An air sampler has to sit at the mouth of a robot infant and come out easily after each run to change its filter. Take the back of the sampler as datum. It is a cylinder 30 mm in diameter, its 37 mm cap starts 27 mm forward, and a 7 mm outlet leaves its right side 15 mm forward. The outlet must always point right. The face offers a 34.4 mm round pocket, whose floor lies 3 mm behind the datum. As the face is curved, the pocket is 5 mm deep at its sides, about 3 mm at the bottom and 8.5 mm at the top. In its floor are M3 threads 8 mm above and below the sampler's axis. A copper strip, 8 x 0.3 mm, must touch the sampler's right side and leave close to the face to earth it. Sampler and hoses weigh 0.2 kg, and two robots a year need one each.

A plain cup gives the sampler a seat, and one small screw keeps it there. It is printed in PA12 with the bore upright, so that the bore stays round.

The cup is 34 mm outside with a 30.4 mm bore, 14 mm deep, and ends well short of the cap. Its 3 mm floor takes two countersunk M3 screws, so the sampler sits flat on it. A round notch in the rim, 7.3 mm wide and 2.8 mm deep, takes the outlet and fixes its direction.

On the left a lug holds an M3 insert for a set screw, 9 mm up. The screw pushes the sampler to the right, against the copper strip, so one turn both holds and earths it. The strip has a flat bed in the bore and leaves through a slit 8.4 x 1.5 mm just above the floor. A chamfered rim guides the sampler in.

The model, in build123d:

```python
"""Sampler clip. A cup in the face; a notch keys the sampler by its outlet and a set screw holds it.

The origin is the middle of the sampler's back; z points forward, x down and y to the robot's left.
"""

from build123d import *

PRINT_PLAY = 0.2
STRIP_W = 8
SAMPLER_D = 30
OUTLET_AT = 15
OUTLET_D = 7
CUP_D, CUP_H, CUP_FLOOR, CUP_SCREWS, CUP_SET, CUP_LUG = 34, 14, 3, [(8, 0), (-8, 0)], 9, 21
CHEEK_AT = 2.7
TAPE_T = 0.3
ABOVE, BELOW = (Align.CENTER, Align.CENTER, Align.MIN), (Align.CENTER, Align.CENTER, Align.MAX)


def post(plane, x, y, d, start, end):
    """A round bar that stands square on a plane."""
    return Solid.make_cylinder(d / 2, end - start, Plane(plane.from_local_coords((x, y, start)), plane.x_dir, plane.z_dir))


with BuildPart() as cup:
    with Locations((0, 0, -CUP_FLOOR)):
        Cylinder(CUP_D / 2, CUP_H + CUP_FLOOR, align=ABOVE)
    with Locations(Plane((0, CUP_LUG, CUP_SET), (1, 0, 0), (0, 1, 0))):
        Cylinder(4, CUP_LUG / 2, align=BELOW)
        Hole(2, 4.5)
        Hole(1.6, CUP_LUG / 2)
    Cylinder(SAMPLER_D / 2 + PRINT_PLAY, CUP_H, align=ABOVE, mode=Mode.SUBTRACT)
    with Locations((0, 0, CUP_H)):
        Cone(SAMPLER_D / 2, SAMPLER_D / 2 + 0.8, 0.8, align=BELOW, mode=Mode.SUBTRACT)
    add(post(Plane.XZ, 0, OUTLET_AT, OUTLET_D + 3 * PRINT_PLAY, 0, CUP_D), mode=Mode.SUBTRACT)
    with Locations((0, 0, CHEEK_AT - 0.5)):  # bed of the earth strip, and its way out
        Box(STRIP_W + 2 * PRINT_PLAY, SAMPLER_D / 2 + TAPE_T, CUP_H, align=(Align.CENTER, Align.MAX, Align.MIN), mode=Mode.SUBTRACT)
        Box(STRIP_W + 2 * PRINT_PLAY, CUP_D, 1.5, align=(Align.CENTER, Align.MAX, Align.MIN), mode=Mode.SUBTRACT)
    with Locations(*CUP_SCREWS):
        CounterSinkHole(1.7, 3.4, counter_sink_angle=90)

result = cup.part
```
